- Holds the axle of a track roller at the lower end of a scissor arm, in a lifting table.
- All distances run outward from the arm's inner face. The arm is a steel tube, 30 mm wide with 3 mm walls.
- The roller runs inside a rail whose near face is at 113 mm; only the axle fits through the rail's slot. The roller's middle is at 128 mm.
- The axle is 15.95 mm in diameter. It is pushed in from the table's middle after welding and must come out again. It has a groove 7 mm wide and 14 mm in diameter, centred at -10 mm, by which it can be held.
- Worst load: 2.6 kN upward at the roller, at full height with the relief valve open (5.87 kN × 0.88 / 2).
- Grinding dust and spatter.
- 2,000 a year.

The roller stands well outside the arm, so this sleeve is a short cantilever. At the arm's outer face it sees 2,600 N × 98 mm = 255 Nm. With 28 mm outside and a 16 mm bore, that makes 132 MPa; a 24 mm sleeve would see 234 MPa, right beside a weld.

It is 127 mm long. The outer end stops at 111 mm, 2 mm short of the rail, and so supports the axle as near to the roller as the rail allows. The sleeve passes through both walls of the arm, which share the bending.

On the inner side it stands out 16 mm. An M6 cross hole, 6 mm from that end, takes a set screw that reaches into the axle's groove. There it is clear of the arm and its weld, and easy to reach with a key. The 6 mm wall gives the screw six turns of thread.

S355 is chosen for strength and sound welds. The sleeve is turned.

A 16 mm bore leaves the axle only 0.05 mm of play, and the welds can shrink or bend the sleeve by more than that, so that the axle would not go in if the bore were finished on the lathe. The bore is therefore turned to 15.8 mm and reamed to 16 H7 after the arm is welded and painted. The model below shows the sleeve as turned.

The model, in build123d:

```python
"""Lower sleeve. z runs outward from its inner end, which lies at -16 mm from the arm's inner face."""

from build123d import *

RAIL = (30, 60, 3, 4.5)
HEAVY = (40, 60, 5, 6)
TUBE_W, TUBE_H, WALL, END_W = *RAIL[:3], HEAVY[0]
BASE_RAIL_Y = 295
INNER_Y = 182
PIN_D = 16
BUSH_L = 20
ROLLER_W = BUSH_L
AXLE_SLEEVE_D = 28
AXLE_PROUD = 16
SET_AT = 6
INNER_FACE = INNER_Y - TUBE_W / 2
LOWER_REACH = BASE_RAIL_Y - ROLLER_W / 2 - INNER_FACE + AXLE_PROUD  # from a sleeve's inner end to its roller
SLEEVE_SHORT = 7  # a roller's sleeve ends this far before the roller
REAMING = 0.2  # left in the bore, which is reamed to 16 H7 after the arm is welded and painted


def rod(d, z0, z1, mode=Mode.ADD, at=(0, 0), plane=Plane.XY):
    """A round from z0 to z1 along the plane's normal, in the part that is being built."""
    with Locations(plane), Locations((*at, (z0 + z1) / 2)):
        Cylinder(d / 2, abs(z1 - z0), mode=mode)


def bore(d, z0, z1, at=(0, 0), plane=Plane.XY):
    rod(d, z0, z1, Mode.SUBTRACT, at, plane)


def make_ring(inner, outer, length):
    with BuildPart() as p:
        rod(outer, 0, length)
        bore(inner, 0, length)
    return p.part


reach = LOWER_REACH

with BuildPart() as p:
    add(make_ring(PIN_D - REAMING, AXLE_SLEEVE_D, reach - SLEEVE_SHORT))
    bore(6, 0, AXLE_SLEEVE_D, (0, SET_AT), Plane.YZ)

result = p.part
```
